A cable drag chain runs beside a gantry's side axis. Its lower run needs something to lie on.

1. Two upright supports, 20 mm wide, offer flat side faces in one plane. Each has an M5 thread; the threads are 505 mm apart.
2. The chain lies 14 mm above those threads. It is 34 mm wide, and its centreline is 21 mm out from the faces.
3. The chain's fixed end has two M3 holes, 13 and 29 mm out from the faces and 405 mm behind the front thread.
4. A window pane stands 58 mm out from the faces.
5. Chain and leads weigh about 15 N. The chain rolls to and fro all day.

We need 60 a year.

A strip of sheet on two screws would be the simplest answer, but 1.5 mm steel, 38 mm wide, sags about 11 mm under 15 N over 505 mm. Turning one edge down by 22 mm raises the section from 11 to about 3,500 mm⁴, and the sag falls below 0.5 mm, twist included.

That edge is also the mounting face. It bears on both supports and has a 5.5 mm hole for each, 14 mm below the top. One bend therefore does both jobs.

The top is 38 mm wide, just to the chain's outer side, and stays 20 mm clear of the pane. At 525 mm long it covers both supports fully. Two 3.4 mm holes take the chain's end. The tray is laser-cut DC01, bent once and powder coated.

The model, in CadQuery:

```python
"""Y tray. The supports' faces lie on x = 0 and the tray's top on z = 0; the front thread is at y = -255, z = -14."""

import cadquery as cq


def pair(half, middle=0):
    return (middle - half, middle + half)


CLEARANCE = {3: 3.4, 4: 4.5, 5: 5.5, 6: 6.6, 8: 9}
DECK_Z = 705
MODULE_W = 84
MODULE_H = 58
Y_X, Y_Z = 342, 958  # the two Y modules
RISER = (80, 20, Y_Z - DECK_Z)
RISER_Y = (-255, 250)
BEAM_FOOT_T = 12
BEAM_FOOT_Z = Y_Z + MODULE_H
CHAIN_W = 34
CHAIN_R = 55
CHAIN_END = 30
CHAIN_BOLTS = pair(8)
TRAY_T, TRAY_LIP = 1.5, 22
Y_CHAIN_FIXED = 165  # where the chain's fixed end lies along the axis
Y_CHAIN_X = Y_X + (MODULE_W + CHAIN_W) / 2 + 2
Y_TRAY_Z = BEAM_FOOT_Z + BEAM_FOOT_T - 2 * CHAIN_R
Y_TRAY_SCREW_Z = Y_TRAY_Z - 14

width = Y_CHAIN_X + CHAIN_W / 2 - Y_X - RISER[0] / 2
front, back = RISER_Y[0] - RISER[1] / 2, RISER_Y[1] + RISER[1] / 2

# L section with a square bend: inside radius TRAY_T, outside radius 2 * TRAY_T
tray = (
    cq.Workplane("XZ", origin=(0, back, 0))
    .polyline([
        (width, 0),
        (0, 0),
        (0, -TRAY_LIP),
        (TRAY_T, -TRAY_LIP),
        (TRAY_T, -TRAY_T),
        (width, -TRAY_T),
    ])
    .close()
    .extrude(back - front)
)
tray = tray.edges(cq.selectors.NearestToPointSelector((TRAY_T, (front + back) / 2, -TRAY_T))).fillet(TRAY_T)
tray = tray.edges("|Y and <X and >Z").fillet(2 * TRAY_T)

# screws into the risers
tray = (
    tray.copyWorkplane(cq.Workplane("YZ"))
    .pushPoints([(y, Y_TRAY_SCREW_Z - Y_TRAY_Z) for y in RISER_Y])
    .circle(CLEARANCE[5] / 2)
    .cutBlind(TRAY_T)
)

# bolts of the chain's fixed end
tray = (
    tray.copyWorkplane(cq.Workplane("XY"))
    .pushPoints([(Y_CHAIN_X - Y_X - RISER[0] / 2 + x, Y_CHAIN_FIXED - CHAIN_END / 2) for x in CHAIN_BOLTS])
    .circle(CLEARANCE[3] / 2)
    .cutBlind(-TRAY_T)
)

result = tray
```
